In a meter box, two insulating blocks that hold the meter's contacts need an earthed support. Datum: the meter's axis and the inside of the box's back. Four M6 studs stand at x ±79, y -42 and 1. The blocks, 22 mm wide and 100 long, are centred at x ±36.5 and need a face 30.5 above the back. Each is held by two M5 screws from the front, at y ±16.5. Between blocks and support lie the feet of two 3 mm wires, which reach y ±26 and must be pressed on bare metal. A sleeved live bar runs behind the right block, from x = 1 outwards past the studs, at y 25 to 52 and 7 to 13 above the back. At x = 1 it turns to the front and, still sleeved, passes the level of the support's face between x = -2 and 4. Keep 8 mm from it. Pushing a meter in or pulling it out loads the blocks with 450 N together. Sixty thousand are needed yearly.

A hat of 3 mm galvanised steel from a progressive die spans the gap in one piece and needs no paint, so the wires' feet touch bare zinc.

The top is 132 mm wide, with feet turned out to the studs. Each block brings 225 N, 28 mm inside the uprights. At the central 7 mm hole, kept for a fifth contact, the section is 54 mm: 225 x 28 / (54 x 3² / 6) = 78 MPa. I estimate a peak of 111, still to be tested, against 120 allowed.

The main strip stops at y = 10, so the uprights stay 14 mm clear of the live bar's sleeve. The upper screws and the wires' feet need metal beyond that, so two ears reach up to y = 29, above the bar.

Three millimetres is short for an M5 thread. Collars drawn 2 mm out of the back give 5 mm, without four loose nuts.

CAD program (FreeCAD, mm):

```python
"""Bridge. The origin is on the meter's axis, at the outer face of the box's back; the inside of the back is at z = T."""

import FreeCAD as App
import Part
from FreeCAD import Vector

T = 1.5
M5 = 5
M6_CLEAR = 6.6
JAW_X = 36.5
BRIDGE_T, BRIDGE_R, BRIDGE_Z = 3, 3, 32
COLLAR_H = 2  # drawn collars, tapped M5
BRIDGE_X, BRIDGE_Y, EAR_TOP = 66, (-51, 10), 29
FOOT_X, BRIDGE_STUDS = 87, [(x, y) for x in (-79, 79) for y in (-42, 1)]
FIFTH_JAW_HOLE = 7
BLOCK_W = 22
BLOCK_SCREW_Y = 16.5
BRIDGE_HALF = [
    (FOOT_X, T + BRIDGE_T),
    (BRIDGE_X, T + BRIDGE_T),
    (BRIDGE_X, BRIDGE_Z),
]
BRIDGE_UNDER = [
    (BRIDGE_X - BRIDGE_T, BRIDGE_Z - BRIDGE_T),
    (BRIDGE_X - BRIDGE_T, T),
    (FOOT_X, T),
]
INSIDE_BENDS = [BRIDGE_HALF[1], BRIDGE_UNDER[0]]
OUTSIDE_BENDS = [BRIDGE_HALF[2], BRIDGE_UNDER[1]]
EAR_X = (JAW_X - BLOCK_W / 2, BRIDGE_X - 2 * BRIDGE_T - BRIDGE_R)
BLOCK_SCREWS = [(x, y) for x in (-JAW_X, JAW_X) for y in (BLOCK_SCREW_Y, -BLOCK_SCREW_Y)]


def bend_edges(shape, corners):
    """Edges along y at the given (x, z) corners, on both sides of the bridge."""
    return [
        e for e in shape.Edges
        if any(
            abs(abs(e.CenterOfMass.x) - x) < 0.01 and abs(e.CenterOfMass.z - z) < 0.01
            for x, z in corners
        )
    ]


def hole(x, y, diameter):
    """Cutter through the whole height of the bridge."""
    return Part.makeCylinder(diameter / 2, BRIDGE_Z + 1, Vector(x, y, 0))


# bent strip
outline = (
    BRIDGE_HALF
    + [(-x, z) for x, z in reversed(BRIDGE_HALF)]
    + [(-x, z) for x, z in reversed(BRIDGE_UNDER)]
    + BRIDGE_UNDER
)
points = [Vector(x, BRIDGE_Y[0], z) for x, z in outline]
section = Part.Face(Part.makePolygon(points + points[:1]))
bridge = section.extrude(Vector(0, BRIDGE_Y[1] - BRIDGE_Y[0], 0))
bridge = bridge.makeFillet(BRIDGE_R, bend_edges(bridge, INSIDE_BENDS))
bridge = bridge.makeFillet(BRIDGE_R + BRIDGE_T, bend_edges(bridge, OUTSIDE_BENDS))

# ears and collars
ears = [
    Part.makeBox(EAR_X[1] - EAR_X[0], EAR_TOP, BRIDGE_T, Vector(x, 0, BRIDGE_Z - BRIDGE_T))
    for x in (-EAR_X[1], EAR_X[0])
]
collars = [
    Part.makeCylinder((M5 + BRIDGE_T) / 2, COLLAR_H, Vector(x, y, BRIDGE_Z - BRIDGE_T - COLLAR_H))
    for x, y in BLOCK_SCREWS
]
bridge = bridge.multiFuse(ears + collars).removeSplitter()

# holes
holes = [hole(0, 0, FIFTH_JAW_HOLE)]
holes += [hole(x, y, M6_CLEAR) for x, y in BRIDGE_STUDS]
holes += [hole(x, y, M5) for x, y in BLOCK_SCREWS]
bridge = bridge.cut(Part.makeCompound(holes))

result = bridge
Part.show(result)
```
